Under a quadcopter's deck, four arms meet at the centre, and this part presses their roots against the deck. M3 screws pass through it at (±10, ±10) and (±10, ±24.3) mm from the centre, each pulling about 1,330 N through a washer 8 mm across. Owners with larger flight boards move the inner four screws to (±15.25, ±15.25). The arms leave the clamp at 37.5° to the cross axis, and a crash can put 100 N on an arm's motor, 115 mm from the centre. It flies outdoors and lands on this face. It may weigh 7 g. The workshop makes 300 a year and cannot cut carbon- or glass-fibre sheet.

The clamp only has to cover the four roots, so the plate ends a few millimetres beyond the outer screws instead of running the length of the craft. It is routed from 2 mm phenolic laminate; aluminium at that thickness would exceed the 7 g limit. Phenolic is the weak choice for a 100 N knock, and the same outline in 2 mm carbon is the remedy. At about 5 g it keeps to the limit, but it must be bought ready cut, since the workshop cannot cut it.

Twelve plain 3.2 mm holes serve both board patterns, so changing boards needs no other plate. The sides bulge to about 45 mm where the outer pattern's washers sit and draw in between the arms, where there is nothing to press on. Four pairs of slanted windows take out mass beside a 3.8 mm spine. They stop 3.9 mm from the inner screws, which supports nearly the whole washer. Their corners have the 0.8 mm radius that a router cutter can leave.

The model, in build123d:

```python
"""Bottom plate. The short plate that clamps the arm roots to the main plate."""

import math
from build123d import *

SMALL_STACK = 20  # standard 20 x 20 flight stack, M3
LARGE_STACK = 30.5  # standard 30.5 x 30.5 flight stack, M3
MIDDLE_POST = (10, 24.3)
M3_CLEAR = 3.2
PLATE_T = 2
WAIST = (19, 0, 36)
CLAMP_FLANK = [(22.6, 12, 1), (17.9, 19.4, 40)]  # about 4.5 from the centres of the large stack's holes, so that a washer lies wholly on the plate
CLAMP_END = [(11.9, 29.2, 3.9), (0, 24.7, 18)]
CLAMP_SIDE = [*[(x, -y, r) for x, y, r in CLAMP_FLANK[::-1]], WAIST, *CLAMP_FLANK]
BOTTOM_HALF = [*[(x, -y, r) for x, y, r in CLAMP_END[::-1]], *CLAMP_SIDE, *CLAMP_END]
SPINE_W = 3.8
WINDOW_FIRST, WINDOW_PITCH = 52.6, 9.65  # rear (+y) corner of row 0 at the spine; the rows are numbered along the deck, and this plate has 4 to 7
WINDOW_W, WINDOW_WIDENS = 5.4, 0.3  # the first one, and more for each row
WINDOW_L, WINDOW_LENGTHENS = 6.3, 0.12
WINDOW_SLANT = 46
WINDOW_R = 0.8
BOTTOM_ROWS = (4, 5, 6, 7)
LAND_R, NUT_LAND_R = 3.9, 4.4  # radius that a window leaves round a screw's centre; the second is for nuts in the deck and has no effect here


def four(x, y):
    return [(x, y), (-x, y), (-x, -y), (x, -y)]


INNER_SCREWS = four(SMALL_STACK / 2, SMALL_STACK / 2)
STACK_HOLES = four(LARGE_STACK / 2, LARGE_STACK / 2)
MIDDLE_POSTS = four(*MIDDLE_POST)


def profile(corners):
    """A face through corners (x, y, radius)."""
    with BuildSketch(mode=Mode.PRIVATE) as sketch:
        Polygon(*[c[:2] for c in corners], align=None)
        for x, y, radius in corners:
            if radius:
                fillet(sketch.vertices().sort_by_distance((x, y, 0))[0], radius)
    return sketch.sketch


def whole(half):
    """Both sides of a plate's outline."""
    return half + [(-x, y, r) for x, y, r in half[::-1] if x]


def windows(rows, screws=(), nuts=(), widest=math.inf):
    """The chevron windows of these rows, kept clear of the screws, with the round corners that a cutter leaves."""
    with BuildSketch(mode=Mode.PRIVATE) as sketch:
        for row in rows:
            x, y = SPINE_W / 2, WINDOW_FIRST - row * WINDOW_PITCH
            width, length = min(WINDOW_W + row * WINDOW_WIDENS, widest), WINDOW_L + row * WINDOW_LENGTHENS
            rise = width * math.tan(math.radians(WINDOW_SLANT))
            Polygon((x, y), (x, y - length), (x + width, y + rise - length), (x + width, y + rise), align=None)
        offset(amount=-WINDOW_R, mode=Mode.REPLACE)
        for places, land in ((screws, LAND_R), (nuts, NUT_LAND_R)):
            if places:
                with Locations(*places):
                    Circle(land + WINDOW_R, mode=Mode.SUBTRACT)
        offset(amount=WINDOW_R, mode=Mode.REPLACE)
        mirror(about=Plane.YZ)
    return sketch.sketch


with BuildPart() as plate:
    extrude(profile(whole(BOTTOM_HALF)), PLATE_T, dir=(0, 0, 1))
    extrude(windows(BOTTOM_ROWS, INNER_SCREWS), PLATE_T, dir=(0, 0, 1), mode=Mode.SUBTRACT)
    with Locations(*INNER_SCREWS, *MIDDLE_POSTS, *STACK_HOLES):
        Hole(M3_CLEAR / 2)

result = plate.part
```
